- One of two screws that move a crusher's adjusting block while shims are changed. Once set, the shims carry the crushing thrust.
- Datum: the rear wall's outer face.
- In front: a 52 mm hole through the wall, then a bronze nut M48 x 5, 75 mm long, in the block. The nut's near face travels from 147 to 234 mm. The block's bore ends 180 mm beyond that face.
- Behind: a cap 50.8 mm thick, with a room 82 mm wide and 35.3 mm deep and a 48.2 mm hole. Two bronze washers, 80 mm across and 4.76 mm thick, lie in the room.
- The screw must push and pull, with under 1 mm of end play.
- Load: 50 kN, turned by hand with about 480 N m. The fitter's socket is 36 mm.
- Dusty site; 40 a year.

To push and pull, the screw needs a shoulder facing each way. I turn a collar, 80 mm across and 25 mm long, in one piece with it. Between the two washers it has 0.8 mm of play, and it presses on them with 50 kN / 2,930 mm² = 17 MPa.

From the collar the shank reaches 315 mm forward. With the block fully forward its tip just passes the end of the nut; with the block fully back it stays 17 mm short of the bore's end. Only the last 180 mm are threaded, since the nut never comes nearer.

The tail carries a hexagon for the 36 mm socket, 45 mm long and starting 9 mm clear of the cap. At 480 N m it sees 480,000 / 8,770 = 55 MPa in torsion.

I use 42CrMo4, because the hexagon and thread are worked hard by hand tools in grit. The screw is turned and threaded on the lathe, and then the flats are milled.

CAD program (build123d, mm):

```python
"""Jack screw. z = 0 is the collar's front face, 4.76 mm behind the rear wall's outer face; +z points rearward, to the hexagon."""

from collections import namedtuple
from build123d import *

Round = namedtuple("Round", "d length")
EDGE, LEAD_IN, RIM_EDGE = 1, 2, 3
JACK_D = 48
JACK_L = 315
JACK_COLLAR = Round(80, 25)
JACK_STEM = 100
JACK_FLATS, JACK_HEX_L, JACK_HEX_RUN_OUT, JACK_FLAT_ANGLES = 36, 45, 8, range(0, 360, 60)


def outline(corners, plane=Plane.XY):
    """A closed sketch through corners (u, v) or (u, v, radius)."""
    with BuildSketch(plane) as sketch:
        Polygon(*[c[:2] for c in corners], align=None)
        for u, v, radius in (c for c in corners if len(c) == 3):
            fillet(sketch.vertices().sort_by_distance((u, v, 0))[0], radius)
    return sketch.sketch


def section(corners):
    """Half a section (r, z) of a piece that is round about z."""
    return outline(corners, Plane.XZ)


Profile = namedtuple("Profile", "outside inside grooves", defaults=((), ()))


def to_axis(corners):
    return [(0, corners[0][1]), *corners, (0, corners[-1][1])]


def turned(profile):
    with BuildPart() as piece:
        revolve(section(to_axis(profile.outside)), Axis.Z)
        if profile.inside:
            revolve(section(to_axis(profile.inside)), Axis.Z, mode=Mode.SUBTRACT)
        for groove in profile.grooves:
            revolve(section(groove), Axis.Z, mode=Mode.SUBTRACT)
    return piece.part


def land(d, low, high, low_edge=EDGE, high_edge=EDGE, way=-1):
    """One diameter of a turned piece from low to high, with the chamfers at its two ends."""
    r = d / 2
    return list(dict.fromkeys([(r + way * low_edge, low), (r, low + low_edge), (r, high - high_edge), (r + way * high_edge, high)]))


JACK_PROFILE = Profile(land(JACK_D, -JACK_L, 0, RIM_EDGE, 0) + land(JACK_COLLAR.d, 0, JACK_COLLAR.length) + land(JACK_D, JACK_COLLAR.length, JACK_STEM, 0, LEAD_IN))

shoulder = JACK_STEM - JACK_HEX_L
flat = [(JACK_FLATS / 2, JACK_STEM), (JACK_FLATS / 2, shoulder, JACK_HEX_RUN_OUT), (JACK_D, shoulder), (JACK_D, JACK_STEM)]
with BuildPart() as screw:
    add(turned(JACK_PROFILE))
    for turn in JACK_FLAT_ANGLES:
        extrude(outline(flat, Plane.XZ.rotated((0, 0, turn))), JACK_D, both=True, mode=Mode.SUBTRACT)

result = screw.part
```
